Front case for an engine controller: self-extinguishing, IP65 in front, 5,000 a year.

Datum: cut-out centre on the panel's front face; millimetres, z forward.

- Panel: 186×141 square-cornered cut-out, 2–6 thick; front limit 220×170×10.
- Gasket: sponge, 4.7 wide to grip a 4.3 groove, 7.6 deep, squeezed 2.4.
- Clips, both sides: heads 12×2, necks 5.5×2, at y 58.2/−59.4, z −29/−16.5; 170 N rearward each.
- Board: 178.6×133.6, face z −7.7, 2.9 screws.
- Cover: barbs 8×4 at y ±30, z −12.2, both sides.
- Keys to z 8: Ø14 at x ±14/±42/±70, y −54; Ø12 at (±31.5,−17.5), (69.3,38.4), (77.3,24.4), (69.3,10.4). Their mat: 2 thick, front z 3.35, on a stiff backing that stands on the board.
- Window: 122×54.4×2 plus 0.2 tape at (−16.1,24.4); view 79×43.5 at (0,24.4).
- Display cushion: front z 1.8.
- Badge: 59.5×7.6×0.5 at (−58.4,67).
- Light pipes: Ø4, noses Ø3, at (−77,−41.5), (−21,−41.5), (7,−41.5), (−58.6,36.9), (−58.6,11.9).

Bosses, seats and a gasket groove in one self-extinguishing shell suit injection-moulded PC-ABS V0 at this volume. The front wall is 2.2 mm and the skirt tapers from 2.4 to 1.7 mm; two slides form the clip and latch slots.

The flange is 197 x 152 mm. Its groove is 5.2 mm deep, so the rim meets the panel when the gasket has given 2.4 mm. R5 groove corners keep the sponge on the panel round a square cut-out corner.

The body clears the cut-out by 1 mm a side. Corners thickened by 0.75 mm centre it and leave 2.7 mm of wall for the clips: 170 N over 2 x 5.5 x 2.7 = 30 mm² is 5.7 MPa. A ledge in each keyhole stops a seated clip from sliding back.

Nineteen bosses carry the board 12.3 mm behind the front wall. Ribs 1 mm wide press the mat by 0.45 mm round each key. The close-set menu keys share one.

The model, in CadQuery:

```python
"""Housing."""

from math import atan, atan2, degrees, hypot, radians, tan
import cadquery as cq

WIDTH = 197
HEIGHT = 152
CORNER = 7.5
BEZEL, BEZEL_DRAFT, RIM_HEIGHT, RIM_SLOPE = 8, 1.5, 1.2, 25
RIM, RIM_ROUND, FIELD_R = 5.8, 2.5, 3
WALL, RIB, ROOT_R, DRAFT = 2.2, 1.3, 0.6, 0.6
BODY_W, BODY_H, BODY_R, BODY_T, SKIRT = 184, 139, 3.5, 2.4, 27.5  # enters the 186 x 141 cut-out
GROOVE_W = 4.3
GROOVE_R = 5
GROOVE_DEPTH = 5.2
FIELD = BEZEL - RIM_HEIGHT
INSIDE = FIELD - WALL
BROW_X, BROW_DROP = -24.5, 10
BADGE_AT, BADGE_W, BADGE_H, BADGE_R, BADGE_T = (-58.4, 67), 59.5, 7.6, 1.2, 0.5
SEAT_PLAY, GLUE_PLAY = 0.6, 0.3
DISPLAY_Y, VIEW_W, VIEW_H, VIEW_R = 24.4, 79, 43.5, 1
WINDOW_AT, WINDOW_W, WINDOW_H, WINDOW_R = (-16.1, DISPLAY_Y), 122, 54.4, 2.3
BEVEL_W, BEVEL_DEPTH = 1.3, 1
WINDOW_T, TAPE_T, SEAT_T = 2, 0.2, 1.8
SEAT = FIELD - BEVEL_DEPTH - WINDOW_T - TAPE_T
LARGE = 14
SMALL = 12
KEY_PITCH = 28
KEY_ROW = -54
PAGE_X, PAGE_Y = 31.5, -17.5
MENU_X, MENU_STAGGER, MENU_PITCH = 73.3, 4, 14
ROW_KEYS = [(KEY_PITCH * (i - 2.5), KEY_ROW) for i in range(6)]
PAGE_KEYS = [(side * PAGE_X, PAGE_Y) for side in (-1, 1)]
MENU_KEYS = [(MENU_X + dx * MENU_STAGGER, DISPLAY_Y + dy * MENU_PITCH) for dx, dy in ((-1, 1), (1, 0), (-1, -1))]
KEY_SIZES = {LARGE: ROW_KEYS, SMALL: PAGE_KEYS + MENU_KEYS}
TILE_W, TILE_H, TILE_Y, TILE_R, TILE_DEPTH, TILE_SLOPE, MENU_W, MENU_H = 23.6, 27.5, -50.8, 1.6, 0.5, 40, 26.5, 48.5
KEY_PLAY = 0.2
COLLAR_T = 0.6
MAT_T = 2
MAT_SQUEEZE = 0.45
WEB_RISE = 1.1
PRELOAD = 0.45
SEAL_IN = 1.8
SEAL_OUT = 2.8
KEY_Z = INSIDE - COLLAR_T
MAT_Z = KEY_Z + PRELOAD - WEB_RISE - MAT_T  # back of the mat, whose raised webs press the keys forward against the front wall; the rings that squeeze the mat sink the webs' roots and take up part of this preload
LAMP_D = 3
PIPE_D = 4
PIPE_WELL = 4
KEY_LAMPS = [(ROW_KEYS[i][0] - 7, KEY_ROW + 12.5) for i in (0, 2, 3)]
WINDOW_LAMPS = [(-58.6, DISPLAY_Y + side * 12.5) for side in (1, -1)]
LAMPS = KEY_LAMPS + WINDOW_LAMPS
PIPE_SEATS = {INSIDE: KEY_LAMPS, SEAT - SEAT_T: WINDOW_LAMPS}
POST_D, POST_AT = 2.6, (MENU_X - MENU_STAGGER, -3.5)
BOARD_W = 178.6
BOARD_H = 133.6
BOARD_T = 2
BOARD_Z = -7.7
ROW_SCREWS = [(i * KEY_PITCH, KEY_ROW) for i in range(-3, 4)]  # screws near every key keep the mat squeezed
PAGE_SCREWS = [(x + dx, y + dy) for dx, dy in ((0, -13.5), (12, 6)) for x, y in PAGE_KEYS]
MENU_SCREWS = [(83, 42), (83, 7), (58, 17)]
GUSSET_TIP, GUSSET_T, GUSSET_H = (66.5, 27), 1.1, 9
TOP_SCREWS = [(x, 54.8) for x in (-84, -60, -9, 29, 84)]  # hold the board's top edge when terminal plugs are pulled off it
BOARD_SCREWS = ROW_SCREWS + PAGE_SCREWS + MENU_SCREWS + TOP_SCREWS
BOSS_D = 6.2
PILOT_D = 2.3
PILOT_SUNK = 0.5
BOARD_BACK = BOARD_Z - BOARD_T
CLIP_T = 2
CLIP_L = 14.5
CLIP_NECK = 5.5
HEAD_W = 12
CLIP_Y, CLIP_Z, CLIP_DRAW, CLIP_DROP, SLOT_PLAY, SLOT_RAMP, SLOT_R = 58.8, -30, 5.5, 1.2, 0.4, 2, 0.3
PAD_W, PAD_H, PAD_DEPTH, PAD_RETURN, PAD_ROOT, CENTRING = 20, 34, 36, 5, 2, 0.75
PAD_X, PAD_Y, PAD_Z = BODY_W / 2 + CENTRING, (BODY_H - PAD_H) / 2 + CENTRING, BOARD_Z - 1
SEAT_X = PAD_X - 0.1
LATCH_Y = 30
LATCH_W = 8
CATCH_Z = 4.5
CATCH_PLAY = 0.1
BARB_H = 4


def level(z):
    return cq.Workplane("XY", origin=(0, 0, z))


def rounded_rect(width, height, radius):
    return cq.Sketch().rect(width, height).vertices().fillet(radius)


def body_outline(grow=0):
    return rounded_rect(BODY_W + 2 * grow, BODY_H + 2 * grow, BODY_R + grow)


def groove_outline():
    """Its tight corners keep the gasket on the panel round a square-cornered cut-out."""
    return rounded_rect(BODY_W + 2 * GROOVE_W, BODY_H + 2 * GROOVE_W, GROOVE_R)


def window_outline(grow=0):
    return rounded_rect(WINDOW_W + 2 * grow, WINDOW_H + 2 * grow, WINDOW_R + grow)


def key_circles(sketch, grow, mode="a"):
    for d, places in KEY_SIZES.items():
        sketch = sketch.push(places).circle(d / 2 + grow, mode=mode).reset()
    return sketch


def link(sketch, a, b, width, mode="a"):
    """A slot from point a to point b."""
    dx, dy = b[0] - a[0], b[1] - a[1]
    middle = ((a[0] + b[0]) / 2, (a[1] + b[1]) / 2)
    return sketch.push([middle]).slot(hypot(dx, dy), width, degrees(atan2(dy, dx)), mode=mode).reset()


def keyhole():
    """A window for a clip's head, ramps into the neck's track, and a pocket whose ledge keeps the seated clip from sliding back."""
    neck, head, leg = (CLIP_NECK + SLOT_PLAY) / 2, (HEAD_W + SLOT_PLAY) / 2, CLIP_T + SLOT_PLAY
    sill = CLIP_DRAW - SLOT_PLAY / 2
    points = [(-neck - CLIP_DROP, 0), (neck, 0), (neck, sill - SLOT_RAMP), (head, sill), (head, sill + leg), (-head, sill + leg),
              (-head, sill), (-neck, sill - SLOT_RAMP), (-neck, leg), (-neck - CLIP_DROP, leg)]
    return cq.Sketch().polygon(points + points[:1]).vertices().fillet(SLOT_R)


def body_hollow():
    hollow = level(INSIDE).placeSketch(body_outline(-BODY_T)).extrude(-INSIDE - PAD_DEPTH - 2, taper=-DRAFT)
    return hollow.faces(">Z").edges().fillet(ROOT_R)


housing = (
    level(0)
    .placeSketch(rounded_rect(WIDTH, HEIGHT, CORNER))
    .extrude(BEZEL, taper=BEZEL_DRAFT)
    .faces(">Z").edges().fillet(RIM_ROUND)
)

# sunken field, with a brow for the badge
x, y = WIDTH / 2 - RIM, HEIGHT / 2 - RIM
corners = [(-x, -y), (x, -y), (x, y), (BROW_X + BROW_DROP, y), (BROW_X, y - BROW_DROP), (-x, y - BROW_DROP)]
field = cq.Sketch().polygon(corners + corners[:1]).vertices().fillet(FIELD_R)
housing = housing.cut(level(BEZEL).placeSketch(field).extrude(-RIM_HEIGHT, taper=RIM_SLOPE))
badge = rounded_rect(BADGE_W + SEAT_PLAY, BADGE_H + SEAT_PLAY, BADGE_R + SEAT_PLAY / 2)
housing = housing.cut(level(BEZEL).pushPoints([BADGE_AT]).placeSketch(badge).extrude(-BADGE_T))

# shallow tiles round the keys
for places, tile in (
    ([(x, TILE_Y) for x, _ in ROW_KEYS], rounded_rect(TILE_W, TILE_H, TILE_R)),
    ([(MENU_X, DISPLAY_Y)], rounded_rect(MENU_W, MENU_H, TILE_R)),
):
    housing = housing.cut(level(FIELD).pushPoints(places).placeSketch(tile).extrude(-TILE_DEPTH, taper=TILE_SLOPE))

# gasket groove, which also cores out the rim
housing = housing.cut(level(0).placeSketch(groove_outline()).extrude(GROOVE_DEPTH, taper=DRAFT))
housing = housing.union(level(GROOVE_DEPTH).placeSketch(body_outline()).extrude(-GROOVE_DEPTH - PAD_DEPTH, taper=DRAFT))

# thick corners carry the clips and centre the body in the cut-out
pads = (
    level(GROOVE_DEPTH)
    .rarray(2 * PAD_X - PAD_W, 2 * PAD_Y, 2, 2)
    .placeSketch(rounded_rect(PAD_W, PAD_H, BODY_R))
    .extrude(-GROOVE_DEPTH - PAD_DEPTH, taper=DRAFT)
)
seats = (  # seats without draft, formed by the slides
    level(PAD_Z)
    .rarray(2 * SEAT_X - WALL, 2 * PAD_Y, 2, 2)
    .rect(WALL, PAD_H - 2 * BODY_R + 1)
    .extrude(-PAD_DEPTH - PAD_Z)
)
housing = housing.union(pads).union(seats).cut(body_hollow())

# between the corners, wires leave over the skirt
for plane, width in (("XZ", BODY_W - 2 * PAD_RETURN), ("YZ", BODY_H - 2 * (PAD_H - BODY_R))):
    bottom = -PAD_DEPTH - 1
    top_x = width / 2 - (-SKIRT - bottom) * tan(radians(BEZEL_DRAFT))
    corners = [(-width / 2, bottom), (width / 2, bottom), (top_x, -SKIRT), (-top_x, -SKIRT)]
    gap = cq.Sketch().polygon(corners + corners[:1]).vertices(">Y").fillet(PAD_ROOT)
    housing = housing.cut(cq.Workplane(plane).placeSketch(gap).extrude(WIDTH / 2, both=True))

# bosses, post and ribs that carry the board and place the mat
supports = (
    level(INSIDE)
    .pushPoints(BOARD_SCREWS).circle(BOSS_D / 2)
    .pushPoints([POST_AT]).circle(POST_D / 2)
    .rarray(KEY_PITCH, BOARD_H - 1, 7, 2).rect(RIB, 2.4)
    .rarray(BOARD_W - 2, 24, 2, 4).rect(4, RIB)
    .extrude(BOARD_Z - INSIDE, taper=DRAFT)
)
housing = housing.union(supports)

# a gusset from the nearest boss holds the face down between the menu keys
gusset = link(cq.Sketch(), MENU_SCREWS[-1], GUSSET_TIP, GUSSET_T)
housing = housing.union(level(INSIDE).placeSketch(gusset).extrude(-GUSSET_H, taper=DRAFT))

# window seat with its bevel
housing = housing.union(
    level(INSIDE).pushPoints([WINDOW_AT]).placeSketch(window_outline(SEAT_T)).extrude(SEAT - SEAT_T - INSIDE, taper=DRAFT)
)
for rise, taper in ((BEVEL_DEPTH, -degrees(atan(BEVEL_W / BEVEL_DEPTH))), (-WINDOW_T - TAPE_T, DRAFT)):
    housing = housing.cut(
        level(FIELD - BEVEL_DEPTH).pushPoints([WINDOW_AT]).placeSketch(window_outline(SEAT_PLAY / 2)).extrude(rise, taper=taper)
    )

# cored on into the wall, against sink marks
housing = housing.cut(
    level(INSIDE + PILOT_SUNK)
    .pushPoints(BOARD_SCREWS)
    .circle(PILOT_D / 2 - 0.1)
    .extrude(BOARD_Z - INSIDE - PILOT_SUNK, taper=-DRAFT)
)

# rings squeeze the mat round each key; the menu keys share one
rings = key_circles(cq.Sketch(), SEAL_OUT).clean()
rings = key_circles(rings, SEAL_IN, "s")
for a, b in zip(MENU_KEYS, MENU_KEYS[1:]):
    rings = link(rings, a, b, SMALL / 2, "s")
housing = housing.union(level(INSIDE).placeSketch(rings).extrude(MAT_Z + MAT_T - MAT_SQUEEZE - INSIDE))

# light wells
for z, places in PIPE_SEATS.items():
    housing = housing.union(
        level(z).pushPoints(places).circle((PIPE_D + GLUE_PLAY) / 2 + RIB).extrude(-PIPE_WELL, taper=DRAFT)
    )
for z, places in PIPE_SEATS.items():
    housing = housing.cut(
        level(z).pushPoints(places).circle((PIPE_D + GLUE_PLAY) / 2).extrude(-PIPE_WELL, taper=-DRAFT)
    )

for d, places in KEY_SIZES.items():
    housing = housing.cut(level(BEZEL).pushPoints(places).circle(d / 2 + KEY_PLAY).extrude(-BEZEL))
housing = housing.cut(level(BEZEL).pushPoints(LAMPS).circle((LAMP_D + GLUE_PLAY) / 2).extrude(-BEZEL))
view = rounded_rect(VIEW_W, VIEW_H, VIEW_R)
housing = housing.cut(level(BEZEL).pushPoints([(0, DISPLAY_Y)]).placeSketch(view).extrude(-BEZEL))

# a keyhole for each leg of a clip, windows for the cover's latches
clip_slot = keyhole()
clip_places = [(side * CLIP_Y + CLIP_DROP / 2, CLIP_Z + leg) for side in (1, -1) for leg in (0, CLIP_L - CLIP_T)]
latch_z = BOARD_BACK - CATCH_Z - CATCH_PLAY + (BARB_H + SLOT_PLAY) / 2
latch_places = [(side * LATCH_Y, latch_z) for side in (1, -1)]
for end in (1, -1):
    flank = cq.Workplane("YZ", origin=(end * WIDTH / 2, 0, 0))
    depth = end * (BOARD_W - WIDTH) / 2
    housing = housing.cut(flank.pushPoints(clip_places).placeSketch(clip_slot).extrude(depth))
    housing = housing.cut(flank.pushPoints(latch_places).rect(LATCH_W + SLOT_PLAY, BARB_H + SLOT_PLAY).extrude(depth))

result = housing
```
